- Needed: 400 a year of the piston that lifts both plungers of a thin air gripper.
- Datum: centre of the bore; heights from the lower stop face.
- Bore: 75 x 24 mm, round-ended, with a flat ceiling at 24.5. Stroke 10 mm.
- Below, a 71 x 20 mm dish is open down to the stop face; around it the cover stands 3 mm higher.
- Plungers: at x ±22, 3.5 mm behind centre, feet at height 11.5 when down. Each foot is Ø18 with flats 12 apart, facing front and back, and 2.8 high. A low-head M6 bolt, its head Ø10 and 4 high, comes from below with an 11 x 1 sealing washer. Bores in the housing guide the plungers and set their spacing.
- Seal: X-ring 50.47 x 2.62.
- Two magnets, 5 x 4 mm, work switches at x ±5.1 outside the front wall.
- Air at 0.8 MPa on either face, also at the ends of the stroke. One plunger may take all 1,341 N.

Between stops 24.5 mm apart, a 10 mm stroke leaves 14.5 mm of height. Only a middle rib, 22 x 6 mm, uses all of it. It touches both stops and holds the rim 5 mm above the lower one and 0.5 mm below the ceiling, so air always reaches both faces.

The plungers do the guiding, so the rim is 23.6 mm wide and stays 0.2 mm off the bore; only the X-ring touches. Its groove stretches it 2.6%.

Each foot sits in a socket 2.5 mm deep. The sides, 12.08 mm apart, hold the flats and so turn the plunger square. Lengthwise there is 0.15 mm of play, so that the foot can follow its bore while the bolt is tightened. Shallow seats underneath centre the sealing washers.

It is milled from 6061-T6 and anodised. Rim, seal groove and sockets are cut in one set-up, which keeps them true to each other; the underside follows in a second.

The part in build123d (millimetres):

```python
"""Piston."""

from build123d import *

SIDES = (1, -1)
FINE_EDGE = 0.3  # chamfer on the rim, the sockets and the seats
BARREL_THICK = 33
STROKE = 10
PLAY = 0.08  # of the flat sliding fits before coating; the coats leave 0.035 or more
SLOT_FLOOR = 15
AXIS_Y = -BARREL_THICK / 2
BORE_LONG, BORE_WIDE, CEILING_Z = 75, 24, 32
BORE_STRAIGHT = BORE_LONG - BORE_WIDE
ROD_X = 22
ROD_BACK = 2  # with SLOT_FLOOR, puts the plungers 13 in front of the housing's back, and so 3.5 behind the bore's centre
ROD_Y = ROD_BACK - SLOT_FLOOR
ROD_BORES = [(s * ROD_X, ROD_Y, CEILING_Z) for s in SIDES]
PISTON_GLAND = 2.35
PISTON_GROOVE = 3.2
SWITCH_X = 5.1
DISH_Z = 7.5
PISTON_WIDE, PISTON_HIGH = BORE_WIDE - 0.4, CEILING_Z - STROKE - DISH_Z
RIM_LOW, RIM_TOP, PISTON_SEAL_Z, RIB_LONG, RIB_WIDE = 5, 14, 8.7, 22, 6
SOCKETS = [(x, y - AXIS_Y) for x, y, _ in ROD_BORES]
BOLT_HOLE, BOLT_SINK, BOLT_SINK_DEEP = 6.4, 11.2, 0.7  # the seat centres the sealing washer's lip round the hole
COLLAR_D = 18
COLLAR_FLATS = 12
SOCKET_LONG, SOCKET_WIDE, SOCKET_DEEP, SOCKET_CORNER = COLLAR_D + 0.15, COLLAR_FLATS + PLAY, 2.5, 2
MAGNET_D, MAGNET_HIGH, MAGNET_Y = 5, 4, -6.2
MAGNET_POCKET, MAGNET_DEEP = MAGNET_D + 0.1, MAGNET_HIGH + 0.2
UP = (0, 0, 1)
DOWN = (0, 0, -1)


def on_face(at, looks, sunk=0):
    """A place on a face, or sunk below it, with z out of the face."""
    return Plane(at, z_dir=looks).offset(-sunk).location


def counterbore(d, deep, places, looks, edge=FINE_EDGE):
    """Cuts a flat-bottomed seat with a chamfered mouth at each of the places."""
    hanging = (Align.CENTER, Align.CENTER, Align.MAX)
    with Locations(*[on_face(at, looks) for at in places]):
        Cylinder(d / 2, deep, align=hanging, mode=Mode.SUBTRACT)
        Cone(d / 2, d / 2 + edge, edge, align=hanging, mode=Mode.SUBTRACT)


def oblong(wide, z, y=0):
    """A round-ended outline at height z, parallel to the cylinder's bore."""
    with BuildSketch(Plane((0, y, z)), mode=Mode.PRIVATE) as outline:
        SlotCenterToCenter(BORE_STRAIGHT, wide)
    return outline.sketch


with BuildPart() as piston:
    extrude(oblong(PISTON_WIDE, RIM_LOW), RIM_TOP - RIM_LOW)
    chamfer(piston.edges().filter_by(Plane.XY), FINE_EDGE)
    low = PISTON_SEAL_Z - PISTON_GROOVE / 2
    groove = oblong(BORE_WIDE, low) - oblong(BORE_WIDE - 2 * PISTON_GLAND, low)
    extrude(groove, PISTON_GROOVE, mode=Mode.SUBTRACT)
    # The rib ends the stroke both ways, leaves the air room on both faces, and is the grip for fitting
    with BuildSketch():
        SlotOverall(RIB_LONG, RIB_WIDE)
    extrude(amount=PISTON_HIGH)
    # Sockets for the plungers' collars, each with its lead-in
    for deep, grow, taper in ((SOCKET_DEEP, 0, 0), (FINE_EDGE, FINE_EDGE, 45)):
        with BuildSketch(Plane.XY.offset(RIM_TOP)):
            with Locations(*SOCKETS):
                RectangleRounded(SOCKET_LONG + 2 * grow, SOCKET_WIDE + 2 * grow, SOCKET_CORNER + grow)
        extrude(amount=-deep, taper=taper, mode=Mode.SUBTRACT)
    with Locations(*SOCKETS):
        Hole(BOLT_HOLE / 2)
    counterbore(BOLT_SINK, BOLT_SINK_DEEP, [(x, y, RIM_LOW) for x, y in SOCKETS], DOWN)
    counterbore(MAGNET_POCKET, MAGNET_DEEP, [(s * SWITCH_X, MAGNET_Y, RIM_TOP) for s in SIDES], UP)

result = piston.part
```
